Nine keys for a toy's handset, 200,000 sets a year. z = 0 is the circuit board's face, x is from the middle, y up from the handset's end.

The board spans x ±15.5, y 54.3 to 98.3. Contact fields lie at (0, 73.6), 8.8 mm from there in four directions, and at (±8.8, 59.0) and (±8.8, 88.2). Each closes when a bought carbon pill, 3.4 x 0.5 mm, touches it.

The housing's inner face is at z 2.8, its key panel at z 4.9. Openings, measured from the middle field: a round one about 8 mm wide; four cross arms from 4.7 to 12.8 mm out; four corner ones, x 3.2 to 12.6 and y 9.4 to 17.5. Housing ribs press down at z 1.56 along both sides. Pins of 1.8 mm stand at (±13.3, 81.4), a 3 mm lamp at (0, 91).

A child's thumb should work each key with about 3 N, and no key may stick.

Nine loose keys would need nine springs. One sheet of silicone, about 40 Shore A, makes keys, springs and dust cover in one pressing, with the pills moulded in.

The sheet is 31 x 42 x 1.6 mm. The ribs squeeze it by 0.04 mm, and two 2.1 mm holes locate it on the pins. A third hole clears the lamp.

Each key stands 6.4 mm above the board, 1.5 mm proud of the panel. Underneath, a chamber slightly larger than its opening leaves a web 0.55 mm thick round the key. That web is the spring; the 3 N is still to be tested. The pill hangs 0.35 mm above its field, which is the travel.

A closed chamber would push back when pressed and hold the key down by suction. The fields stand in three columns, so three grooves, 1.5 mm wide and 0.3 mm high, join all nine chambers and open at the sheet's ends.

CAD program (build123d, mm):

```python
"""Key mat. Nine keys on one sheet of 40 Shore A; under each a carbon pill hangs over the board, and about 3 N should close it."""

import math
from build123d import *

def flipped(points):
    return [(-x, y) for x, y in reversed(points)]


DRAFT = 1.5
PIN_DRAFT = 0.8  # degrees, on the flanks of the air grooves
BOARD_T = 1.2
KEY_Y = 73.6
CROSS_KEY = [(-3.8, 4.7), (0, 5.6), (3.8, 4.7), (5.6, 6.9), (5, 11.6), (0, 12.8), (-5, 11.6), (-5.6, 6.9)]  # about the middle key
CORNER_KEY = [(3.2, 17.5), (3.4, 14.6), (7.2, 12.8), (10, 9.4), (12.4, 10.6), (12.6, 17.5)]
MODE_KEY_D, KEY_TOP, KEY_PADS = 8.2, 7.6, (8.8, (8.8, 14.6))  # the pads' radius in the cross, and a corner pad's place
MAT_T, KEY_WEB, PILL_D, PILL_T, KEY_TRAVEL = 1.6, 0.55, 3.4, 0.5, 0.35
AIRWAY_W, AIRWAY_H = 1.5, 0.3  # a groove under each column of keys lets their air out and in
HANDSET_BOARD, HANDSET_BOARD_Y = (31, 44), 76.3
BOARD_PINS, BOARD_PIN_D = [(13.3, 81.4), (-13.3, 81.4)], 1.8
INDICATOR_Y = 91
LED_3 = (3, 5.2)


def inset(points, by):
    """The outline moved inward."""
    sense = math.copysign(1, sum(a[0] * b[1] - b[0] * a[1] for a, b in zip(points, [*points[1:], points[0]])))
    out = []
    for a, b, c in zip([points[-1], *points], points, [*points[1:], points[0]]):
        u, v = (Vector(b) - Vector(a)).normalized(), (Vector(c) - Vector(b)).normalized()
        shift = Vector(-u.Y - v.Y, u.X + v.X) * (sense * by / max(1 + u.dot(v), 0.3))
        out.append((b[0] + shift.X, b[1] + shift.Y))
    return out


def ring(outline, by, level, step=1.8):
    """The two halves of a closed curve with softened corners, `by` inside the outline; level is its z, or gives z from x and y."""
    moved, poles, middles = inset(outline, by), [], []
    for k, (a, b) in enumerate(zip(moved, [*moved[1:], moved[0]])):
        count = max(round(math.dist(outline[k], outline[(k + 1) % len(outline)]) / step), 1)
        middles.append((count, len(poles) + count // 2))
        poles += [(a[0] + (b[0] - a[0]) * i / count, a[1] + (b[1] - a[1]) * i / count) for i in range(count)]
    first = max(middles)[1]
    second = max(middles, key=lambda m: min(m[0], 4) * min((m[1] - first) % len(poles), (first - m[1]) % len(poles)))[1]
    poles = [(x, y, level(x, y) if callable(level) else level) for x, y in poles[first:] + poles[:first + 1]]
    cut = (second - first) % (len(poles) - 1)
    return [Edge.make_bspline(p, [0, 0, 0, *range(len(p) - 2), *[len(p) - 3] * 3], 3) for p in (poles[:cut + 1], poles[cut:])]


def ruled(*rings):
    """The solid that is ruled from ring to ring."""
    flanks = [Face.make_surface_from_curves(p, q) for a, b in zip(rings, rings[1:]) for p, q in zip(a, b)]
    for surface in (flank.geom_adaptor() for flank in flanks):  # the same shape in two cubic spans, which booleans cut much faster
        surface.IncreaseDegree(3, 3)
        surface.InsertVKnot(0.5, 1, 1e-9)
    return Solid(Shell([*flanks, Face(Wire(rings[0])), Face(Wire(rings[-1]))])).fix()


def prism(outline, z0, z1, draft=DRAFT, by=0.0, step=1.8):
    """A drafted prism with softened corners: `by` inside the outline at z0, narrower at z1."""
    return ruled(ring(outline, by, z0, step), ring(outline, by + abs(z1 - z0) * math.tan(math.radians(draft)), z1, step))


def slab(outline, z0, z1, draft=PIN_DRAFT):
    """A drafted prism with sharp corners: the outline at z0, narrower at z1."""
    ends = ((outline, z0), (inset(outline, abs(z1 - z0) * math.tan(math.radians(draft))), z1))
    return Solid.make_loft([Wire.make_polygon([(x, y, z) for x, y in points]) for points, z in ends], ruled=True)


def oblong(x0, x1, y0, y1):
    return [(min(x0, x1), y0), (max(x0, x1), y0), (max(x0, x1), y1), (min(x0, x1), y1)]


def about(at, size, by=0.0):
    """A rectangle about a point, `by` larger all round."""
    return oblong(at[0] - size[0] / 2 - by, at[0] + size[0] / 2 + by, at[1] - size[1] / 2 - by, at[1] + size[1] / 2 + by)


def disc(x, y, d):
    return [(x + d / 2 * math.cos(k * math.pi / 6), y + d / 2 * math.sin(k * math.pi / 6)) for k in range(12)]


def pair(outline):
    """An outline and its mirror image."""
    return outline, flipped(outline)


def post(x, y, d, z0, z1, draft=0.0):
    """A round post of diameter d at z0, narrower by its draft at z1."""
    plane = Plane((x, y, z0), x_dir=(0.6, 0.8, 0), z_dir=(0, 0, z1 - z0))
    if draft:
        return Solid.make_cone(d / 2, d / 2 - abs(z1 - z0) * math.tan(math.radians(draft)), abs(z1 - z0), plane)
    return Solid.make_cylinder(d / 2, abs(z1 - z0), plane)


def key_outlines():
    turn = lambda points, k: [(x * c - y * s, KEY_Y + x * s + y * c) for c, s in [((1, 0), (0, 1), (-1, 0), (0, -1))[k]] for x, y in points]
    return [disc(0, KEY_Y, MODE_KEY_D + 0.3), *(turn(CROSS_KEY, k) for k in range(4)), *(turn(corner, k) for corner in pair(CORNER_KEY)
                                                                                         for k in (0, 2))]


def key_pads():
    r, (x, y) = KEY_PADS
    return [(u, KEY_Y + v) for u, v in ((0, 0), (0, r), (-r, 0), (0, -r), (r, 0), (x, y), (-x, -y), (-x, y), (x, -y))]


with BuildPart() as mat:
    with BuildSketch():
        with Locations((0, HANDSET_BOARD_Y - 1)):
            RectangleRounded(HANDSET_BOARD[0], HANDSET_BOARD[1] - 2, 2)
        with Locations(*BOARD_PINS):
            Circle(BOARD_PIN_D / 2 + 0.15, mode=Mode.SUBTRACT)
        with Locations((0, INDICATOR_Y)):
            Circle(LED_3[0] / 2 + 0.6, mode=Mode.SUBTRACT)
    extrude(amount=MAT_T)
    add([ruled(*(ring(o, by, z - BOARD_T) for z, by in ((BOARD_T + 1.2, 0.2), (KEY_TOP - 1.8, 0.28), (KEY_TOP - 0.5, 0.34), (KEY_TOP, 0.7))))
         for o in key_outlines()])
    add([prism(o, -0.1, MAT_T - KEY_WEB, by=-0.4) for o in key_outlines()], mode=Mode.SUBTRACT)  # each key hangs on a thin web
    columns = sorted({x for x, _ in key_pads()})
    add([slab(about((x, HANDSET_BOARD_Y - 1), (AIRWAY_W, HANDSET_BOARD[1])), 0, AIRWAY_H) for x in columns], mode=Mode.SUBTRACT)
    add([post(*at, PILL_D, KEY_TRAVEL + PILL_T, MAT_T) for at in key_pads()])

result = mat.part
```
